The yoke is the magnet body of a servo motor's spring-closed holding brake. From its seat on the motor housing it may reach 18.5 mm forward to the pole face, within 49.5 mm diameter. It centres in a 26.01 mm bore behind the seat, where a bearing begins after 2 mm and must be kept free of brake dust; a 12.8 mm shaft turns inside. Three M3 screws (0, 120, 240 degrees) and a 3 mm pin (60 degrees) enter from the housing at a radius of 21.75 mm. It holds a ring coil of 27.3 x 37.7 x 14.6 mm, whose leads leave sideways at 0 degrees, and six 3.6 mm springs, 11.85 mm long when the brake is open, at a radius of 21.75 mm from 30 degrees on. Three M2.5 screws enter the pole face at a radius of 21.4 mm (60, 180, 300 degrees). 4,000 a year.

A magnet body needs solid, magnetically soft metal, and this one is round, so it is turned from mild steel bar. The coil window, pockets and holes are milled, the pole face is ground and the whole is zinc plated.

The window, 27 to 38 mm and 15 mm deep, fits the coil and leaves a 3.5 mm back for the flux. The outside is 49 mm, so the outer pole is 5.5 mm wide. That is just enough for the springs: their 3.8 mm pockets leave 0.85 mm of steel on either side. The pockets are 11.85 mm deep, so the springs lie flush when the brake opens.

A 25.96 mm pilot, 1.5 mm long, centres the yoke and stops 0.5 mm short of the bearing. With its 14 mm bore close round the shaft, it keeps most dust away. A slot 5 mm wide and deep lets the leads out.

The part in CadQuery (millimetres):

```python
"""Brake yoke. z runs to the rear along the motor's axis: the pole face lies at z = 78 and the seat on the housing at z = 96.5."""

import math
import cadquery as cq

M25 = 2.5
M25_PITCH = 0.45
M3 = 3
M3_PITCH = 0.5
DRAFT = 0.6
SLIP = 0.04
REAR_BEARING = 10, 26, 8, 15.1  # 6000
SEAT_AT = 96.5
BRAKE_D, BRAKE_BORE, BRAKE_GAP = 49, 14, 0.15
YOKE_AT, YOKE_PILOT_L = 78, 1.5  # the pilot enters the bearing's bore, and keeps dust from the bearing
WINDOW_ID, WINDOW_OD, WINDOW_DEPTH, LEAD_SLOT = 27, 38, 15, 5
POLE_RADIUS = (WINDOW_OD + BRAKE_D) / 4  # the middle of the outer pole
SPACER_RADIUS = 21.4
SPACER_TURN = 60
PIN_D = 3
PIN_L = 10
PIN_OUT = 4
PIN_GRIP = 0.02
PIN_TURN = 60
SPRING_COUNT = 6
SPRING_L = 12
SPRING_POCKET = 3.8
YOKE_SCREW_TURN = 0


def lean(height, angle=DRAFT):
    return height * math.tan(math.radians(angle))


def polar(radius, angle):
    return radius * math.cos(math.radians(angle)), radius * math.sin(math.radians(angle))


def thirds(radius, turn):
    return [polar(radius, turn + 120 * k) for k in range(3)]


def turned(points):
    """A body of revolution about z through points (diameter, z)."""
    return (
        cq.Workplane("XZ")
        .polyline([(d / 2, z) for d, z in points])
        .close()
        .revolve(360, (0, 0, 0), (0, 1, 0))
    )


def drilled(d, depth):
    """A blind hole from z = 0 down, with the drill's point."""
    return turned([(0, 0), (d, 0), (d, -depth), (0, -depth - lean(d / 2, 20))])


def tapped(d, pitch, depth, run_out=3):
    """A blind thread from z = 0 down, over a core hole that is some pitches deeper."""
    core, floor = d - pitch, -depth - run_out * pitch
    return turned([(0, 0), (d, 0), (d, -depth), (core, -depth), (core, floor), (0, floor - lean(core / 2, 20))])


YOKE_SCREWS, PIN_SPOT = thirds(POLE_RADIUS, YOKE_SCREW_TURN), polar(POLE_RADIUS, PIN_TURN)
YOKE_PILOT = REAR_BEARING[1] - SLIP
YOKE_OUTSIDE = [(YOKE_PILOT - 0.6, SEAT_AT + YOKE_PILOT_L), (YOKE_PILOT, SEAT_AT + YOKE_PILOT_L - 0.3), (YOKE_PILOT, SEAT_AT), (BRAKE_D - 1, SEAT_AT), (BRAKE_D, SEAT_AT - 0.5), (BRAKE_D, YOKE_AT)]
SPACERS = thirds(SPACER_RADIUS, SPACER_TURN)
SPRINGS = [polar(POLE_RADIUS, 360 / SPRING_COUNT * (k + 0.5)) for k in range(SPRING_COUNT)]
PIN_DEPTH, SPRING_DEPTH, YOKE_THREAD, PLATE_THREAD = PIN_L - PIN_OUT, SPRING_L - BRAKE_GAP, 7.7, 6.9

pole_face = cq.Workplane("XY", origin=(0, 0, YOKE_AT))
window = pole_face.circle(WINDOW_OD / 2).circle(WINDOW_ID / 2).extrude(WINDOW_DEPTH)
# the coil's leads leave here
lead_slot = pole_face.center((WINDOW_ID + WINDOW_OD) / 4, 0).box(
    BRAKE_D / 2, LEAD_SLOT, LEAD_SLOT, centered=(False, True, False)
)
spring_pockets = pole_face.pushPoints(SPRINGS).circle(SPRING_POCKET / 2).extrude(SPRING_DEPTH)

yoke = (
    turned([*YOKE_OUTSIDE, (BRAKE_BORE, YOKE_AT), (BRAKE_BORE, SEAT_AT + YOKE_PILOT_L)])
    .cut(window)
    .cut(lead_slot)
    .cut(spring_pockets)
)

plate_thread = tapped(M25, M25_PITCH, PLATE_THREAD).rotate((0, 0, 0), (1, 0, 0), 180)
for x, y in SPACERS:
    yoke = yoke.cut(plate_thread.translate((x, y, YOKE_AT)))

yoke_thread = tapped(M3, M3_PITCH, YOKE_THREAD)
for x, y in YOKE_SCREWS:
    yoke = yoke.cut(yoke_thread.translate((x, y, SEAT_AT)))

yoke = yoke.cut(drilled(PIN_D - PIN_GRIP, PIN_DEPTH + 1).translate((*PIN_SPOT, SEAT_AT)))

result = yoke
```
